This plate carries about 15 kg of switchgear in a steel control box, and is fitted out on the bench before it goes in through a hatch of 870 x 590 mm. From its centre, eight M8 studs in the box's back wall stand at 135 and 375 mm to each side and 265 mm up and down, with 6.8 mm left free behind the plate; three 35 mm rails start at (-392, 135), (29, 135) and (-392, -175) and run 270, 370 and 710 mm to the right, held by M5 screws 12 mm from their ends and at most 150 mm apart. A soft starter has four M5 holes, 120 x 232 mm apart, about (-46, 135); 40 a year.

The hatch sets the outline: 850 x 570 mm passes with 10 mm to spare on every side. With all wiring space in front, the technician can fill the plate flat on a bench.

Galvanised DX51D needs no paint, so the metal under every screw stays conductive. At 3 mm it gives an M5 thread nearly four turns, enough for light switchgear, and saves loose nuts in the 6.8 mm behind.

The laser cuts the sheet; the threads are drilled and tapped. There are 17: three, four and six for the rails, which keeps every gap below 150 mm, and four for the starter. Eight 9 mm holes drop over the studs, with 15.5 mm of sheet left above and below them.

Studs in a painted wall are no sure path to earth, so with them alone one loose 380 V wire could make the whole plate live. A ninth 9 mm hole at (345, -175) therefore takes an M8 x 25 earth bolt. It stands between the lower rail's end at x = 318 and the box's own earth lead, which hangs in front of the plate at x = 371. The bolt's 5.3 mm head fits in the 6.8 mm behind, out of a spanner's reach once the plate is in, so a toothed washer and a nut clamp it on the bench; the cable lug goes on top, under a lock nut. The wiring's designer is asked for a 16 mm2 lead from there to the earth bar on the upper right rail, to be fitted before the plate goes into the box.

CAD program (CadQuery, mm):

```python
"""Mounting plate."""

from math import ceil
import cadquery as cq

SIDES = (-1, 1)
CLEAR = {3: 3.4, 5: 5.5, 6: 6.6, 8: 9, 10: 11, 12: 13.5, 16: 17.5, 20: 20.5, 22: 22.5, 32: 32.5}  # clearance holes by thread
GEAR_PLATE = (850, 570, 3)
GEAR_STUDS = [(x, s * 265) for s in SIDES for x in (-375, -135, 135, 375)]
PLATE_EARTH_AT = (345, -175)  # M8 earth bolt, between the lower rail's end and the box's earth lead
DIN_RAILS = {"Breaker rail": (-392, 135, 270), "Inverter rail": (29, 135, 370), "DIN rail": (-392, -175, 710)}  # EN 60715 35 x 7.5: where it starts on the plate, and its length
RAIL_END = 12
RAIL_SCREW_PITCH = 150
STARTER_AT = (-46, 135)
STARTER_HOLES = (120, 232)


def corners(w, h):
    return [(a * w / 2, b * h / 2) for b in SIDES for a in SIDES]


def around(middle, places):
    return [(middle[0] + x, middle[1] + y) for x, y in places]


def rail_screws(name):
    span = DIN_RAILS[name][2] - 2 * RAIL_END
    gaps = ceil(span / RAIL_SCREW_PITCH)
    return [(RAIL_END + span * k / gaps, 0) for k in range(gaps + 1)]


RAIL_SCREWS = [screw for name, start in DIN_RAILS.items() for screw in around(start, rail_screws(name))]
STARTER_SCREWS = around(STARTER_AT, corners(*STARTER_HOLES))

result = (
    cq.Workplane("XY")
    .box(*GEAR_PLATE, centered=(True, True, False))
    .edges("|Z")
    .fillet(6)
    .faces(">Z")
    .workplane(origin=(0, 0, 0))
    .pushPoints([*GEAR_STUDS, PLATE_EARTH_AT])
    .hole(CLEAR[8])
    .pushPoints(RAIL_SCREWS + STARTER_SCREWS)
    .hole(5)
)
```
